Something has to keep each push-on wheel of a toy from sliding off its axle, yet let a child pull the wheel free on purpose; the drive torque goes through a hexagon, the wheel's hole, 7.5 mm across flats, and doesn't concern this part. From the axle's end face inward there is a 3.4 mm hole for 7 mm, then a wider room of about 4.6 mm for another 3 mm, and the wheel surrounds that end face with a counterbore 10 mm wide and 2 mm deep. Two go into each toy, 100,000 a year, and the part must not stand out of the wheel.

The step inside the axle invites a snap. A split shank of 3.3 mm passes the hole, and its barbs, 4.1 mm across, open behind the 7 mm land with 0.2 mm to spare. The head is 9.6 mm wide and 1.5 high, so it covers the edge of the wheel's hole and stays below the wheel's face.

Each prong bends 0.35 mm going in. It is a segment of a circle, 1.05 mm thick and about 7.2 mm long, with its round back 0.62 mm from the neutral axis. That strains it 3 x 0.62 x 0.35 / 7.2² = 1.3 %, which PA6 takes repeatedly. For that length the 1.2 mm slit runs almost up to the head.

The barbs are only 2 mm wide and their backs slope, so a firm pull on the wheel releases them. I estimate 5 to 12 N, to be tested. The mould parts in the plane through the pin's axis and both barbs and opens square to it, the way the slit runs through, so its halves form slit and barbs without slides.

The part in OpenSCAD (millimetres):

```openscad
// Hub pin. Its head stands on z = 0; the split shank snaps behind a step in the stub axle.

$fn = 96;

PITCH = 15;
LEAD_IN = 0.3;
PLAY = 0.2;                     // running clearance between moulded pieces

// the pin that keeps a wheel on
HUB_BORE = 3.4;
HUB_LAND = 7;
HUB_BARB = 4.1;
HUB_SLIT = 1.2;
HUB_HEAD = [9.6, 1.5];          // diameter, height
HUB_BARB_WIDE = 2;
HUB_BARB_BACK = 0.2;

r = HUB_BORE / 2 - 0.05;
catch = -HUB_LAND - PLAY;
head = HUB_HEAD[0];
high = HUB_HEAD[1];
eps = 0.01;

// A box centred on the z axis, with its top on z = 0.
module hanging_box(size) {
    translate([-size[0] / 2, -size[1] / 2, -size[2]])
        cube(size);
}

module barb() {
    intersection() {
        rotate_extrude()
            polygon([
                [0, catch + 1],         // rises inside the shank
                [r, catch],
                [HUB_BARB / 2, catch - HUB_BARB_BACK],
                [HUB_BARB / 2, catch - 0.5],
                [r - 0.2, catch - 1.8],
                [0, catch - 1.8]
            ]);
        hanging_box([PITCH, HUB_BARB_WIDE, PITCH]);
    }
}

module head() {
    rotate_extrude()
        polygon([
            [0, 0],
            [head / 2, 0],
            [head / 2, high - LEAD_IN],
            [head / 2 - LEAD_IN, high],
            [0, high]
        ]);
}

module keeper() {
    difference() {
        union() {
            head();
            translate([0, 0, catch])
                cylinder(r = r, h = -catch + eps);
            barb();
        }
        translate([0, 0, -0.2])
            hanging_box([HUB_SLIT, PITCH, PITCH]);
    }
}

keeper();
```
